Job: hang a drone's lithium cell below its body, in the open, and carry the flight board above it. Datum: centre of the body's seam, z up, mm.

- Cell: pouch 27×20×7, x −12.25 to 14.75, z −12.7 to −5.7; may swell 0.7. Its 4.5 long, 4 thick head points to −x, at mid-height. Students slide it in and out that way by hand.
- Foam pad 6×16×3 above the pouch, to be squeezed 0.75.
- Lower body half: bay 33.4×23.4, at least 4 of soft composite round it. On top it has a seat 44.8×28.8, 0.8 deep, and at x −14 a notch 6 wide and 2 deep, out to the +y edge. Underneath, a groove 23.4 wide runs along x, its ceiling at z −5. The upper half closes at z 0, with a 24 wide room for the board.
- Board 66×22 on two 5×20 foam tapes at x ±19.5.
- Two 1.3 mm supply leads, 2 apart at x −14, leave toward +y and need a grip.
- Ground at z −15.
- A drop loads the 9.5 g cell with 4.7 N.
- 20 a year, no mould.

I print it in PA12, flange up, so the catch bends along its layers. The flange, 44 x 28 x 0.8 mm, overlaps the bay on all sides and is trapped at the seam. Four small spikes bite into the upper half.

Below it an open cage of 0.8 mm walls leaves 0.5 mm beside the pouch. Runners carry the cell's lower edges, and the floor ends at −13.5, 1.5 mm off the ground. A bridge 2.25 mm above the pouch holds the pad.

The catch is 0.8 mm high on a tongue 6 mm wide and 0.8 mm thick, 13 mm from root to crest. Pressing it down by its own height strains the nylon by 1.5 x 0.8 x 0.8 / 13² = 0.6 %. The rear wall is two corner stops with 13 mm between them for a fingertip. Release takes about 3 N, which suits students, but a nose-first drop loads the cell with 4.7 N: as drawn, the catch falls 1.7 N short and lets the cell out. Before it is printed, the tongue must become 12 mm wide and its root must move to x −3, 10 mm from the crest. That makes it 2 x (13 / 10)³ = 4.4 times as stiff, at a strain of 1.5 x 0.8 x 0.8 / 10² = 1 %. The catch's share of the release, now about 2 N with the pad's friction giving the rest, rises to about 9 N, still an easy push for a finger. The drop then needs a test.

Grooves of 1.2 mm pinch the 1.3 mm leads.

The model, in build123d:

```python
"""Cell tray. Origin on the flange's top, at the seam; the cell goes in from -x"""

import math
from build123d import *

RAIL_W = 12  # length of the cut for the leads' grooves
BAY_TOP = 5  # depth below the seam of the ceiling of the groove in the lower half's underside: the cell slides in at its front, a finger pushes it out from the rear
CHANNEL_R = 1
SPIKE_D = 1.8
SPIKE_TIP = 0.9
SPIKE_H = 0.8
LEAD_IN = 0.3
CELL_L, CELL_W, CELL_T, CELL_X = 31.5, 20, 7, -1  # pouch cell 702030
CELL_HEAD_L = 4.5
CELL_PLAY, CELL_SWELL = 0.5, 0.7  # beside the pouch, and above it
CELL_Z = -BAY_TOP - CELL_SWELL - CELL_T
POUCH_FRONT, POUCH_REAR = CELL_X - CELL_L / 2 + CELL_HEAD_L, CELL_X + CELL_L / 2
POUCH_X = (POUCH_FRONT + POUCH_REAR) / 2
PAD_L = 6
PAD_T = 3
PAD_SQUEEZE = 0.75
PAD_Z = CELL_Z + CELL_T - PAD_SQUEEZE
TRAY_L, TRAY_W, TRAY_T, TRAY_CORNER = 44, 28, 0.8, 2  # the flange
TRAY_WALL, TRAY_R = 0.8, 1  # the cage's wall and inside radius
POST_W, RUNNER_H, RUNNER_W = 3, 2, 3.5  # three posts a side, on runners round the cell's lower edges
STOP_W, STOP_H = 4, 5.5  # corner stops, between which a finger pushes the cell out
TONGUE_W, TONGUE_ROOT, STRAP_W = 6, 0, 4  # sprung tongue in the floor, the x of its root, and the strap that it stands on
CATCH_H, CATCH_PLAY, CATCH_BACK, CATCH_LEAD = 0.8, 0.3, 60, 25  # catch before the pouch's shoulder, and its two slopes
TAPE_L = 5
TAPE_AT = 19.5
CELL_SOCKET = dict(w=6, l=6, h=3.6, mouth=4.4, pocket=(4.6, 4.6, 2.2), grip=(6, 5, 3.6), pitch=2, pin=1, tail=None, nail=None)  # BT2.0, on leads; pitch and pins are the type's, the housing is estimated
CELL_WIRE = 1.3
PIGTAIL_X = -14
PIGTAIL_GRIP_W, PIGTAIL_GRIP_H, PIGTAIL_SQUEEZE = 5.2, 2, 0.1  # grooved block on the tray, shut by the upper shell
ON_BASE = (Align.CENTER, Align.CENTER, Align.MIN)


def spike():
    Cone(SPIKE_D / 2, SPIKE_TIP / 2, SPIKE_H, align=ON_BASE)


def pigtail_places(y):
    return Locations([(PIGTAIL_X + way * CELL_SOCKET["pitch"] / 2, y) for way in (-1, 1)])


inside, outside = CELL_W + 2 * CELL_PLAY, CELL_W + 2 * (CELL_PLAY + TRAY_WALL)
bottom, front, rear = CELL_Z - TRAY_WALL, POUCH_FRONT, POUCH_REAR + CELL_PLAY + TRAY_WALL
window = (rear - front - 3 * POST_W) / 2
heel = POUCH_FRONT - CATCH_PLAY
crest = heel - CATCH_H / math.tan(math.radians(CATCH_BACK))
toe = crest - LEAD_IN - CATCH_H / math.tan(math.radians(CATCH_LEAD))
hanging, standing = (Align.CENTER, Align.MAX), (Align.CENTER, Align.MIN)
with BuildPart() as tray:
    with BuildSketch(Plane.YZ.offset(front)) as cage:
        Rectangle(outside, -bottom, align=hanging)
        fillet(cage.vertices().group_by(Axis.Y)[0], TRAY_R + TRAY_WALL)
    extrude(amount=rear - front)
    with BuildSketch(Plane.YZ.offset(front)) as pocket:
        Rectangle(inside, -CELL_Z, align=hanging)
        fillet(pocket.vertices().group_by(Axis.Y)[0], TRAY_R)
    extrude(amount=rear - front - TRAY_WALL, mode=Mode.SUBTRACT)
    chamfer([e for e in tray.faces().sort_by(Axis.X)[0].edges() if e.center().Z < -TRAY_T and abs(e.center().Y) < inside / 2 + 0.01 and e.center().Z > CELL_Z - 0.01], LEAD_IN)
    with BuildSketch(Plane.YZ.offset(rear)):  # leaves the corner stops of the rear wall
        Rectangle(inside - 2 * STOP_W, -bottom, align=hanging)
        Rectangle(inside, -CELL_Z - STOP_H, align=hanging)
    extrude(amount=-TRAY_WALL, mode=Mode.SUBTRACT)
    with BuildSketch(Plane.XZ):  # side windows
        with Locations(((front + rear) / 2, CELL_Z + RUNNER_H)), GridLocations(window + POST_W, 1, 2, 1):
            RectangleRounded(window, -TRAY_T - CELL_Z - RUNNER_H, CHANNEL_R, align=standing)
    extrude(amount=outside, both=True, mode=Mode.SUBTRACT)
    with BuildSketch(Plane.XY.offset(bottom)):  # the floor is open, but for the runners and one strap
        Rectangle(TRAY_L, inside - 2 * RUNNER_W)
        with Locations((TONGUE_ROOT + STRAP_W / 2, 0)):
            Rectangle(STRAP_W, outside, mode=Mode.SUBTRACT)
    extrude(amount=TRAY_WALL, mode=Mode.SUBTRACT)
    with BuildSketch(Plane.XZ):  # tongue and catch
        Polygon((toe, bottom), (TONGUE_ROOT, bottom), (TONGUE_ROOT, CELL_Z), (heel, CELL_Z), (crest, CELL_Z + CATCH_H), (crest - LEAD_IN, CELL_Z + CATCH_H), (toe, CELL_Z), align=None)
    extrude(amount=TONGUE_W / 2, both=True)
    with BuildSketch(Plane.XY.offset(PAD_Z + PAD_T)):  # bridge for the pad
        with Locations((POUCH_X, 0)):
            Rectangle(PAD_L, outside)
    extrude(amount=TRAY_WALL)
    with BuildSketch():
        RectangleRounded(TRAY_L, TRAY_W, TRAY_CORNER)
        Rectangle(2 * TAPE_AT - TAPE_L, inside, mode=Mode.SUBTRACT)
    extrude(amount=-TRAY_T)
    with GridLocations(2 * TAPE_AT, TRAY_W - SPIKE_D - LEAD_IN, 2, 2):
        spike()
    with BuildSketch():  # grip for the supply leads
        with Locations((PIGTAIL_X, TRAY_W / 2)):
            Rectangle(PIGTAIL_GRIP_W, (TRAY_W - inside) / 2, align=hanging)
    extrude(amount=-PIGTAIL_GRIP_H)
    with BuildSketch():
        with pigtail_places(TRAY_W / 2):
            Rectangle(CELL_WIRE - PIGTAIL_SQUEEZE, RAIL_W)
    extrude(amount=PIGTAIL_SQUEEZE - CELL_WIRE, mode=Mode.SUBTRACT)

result = tray.part
```
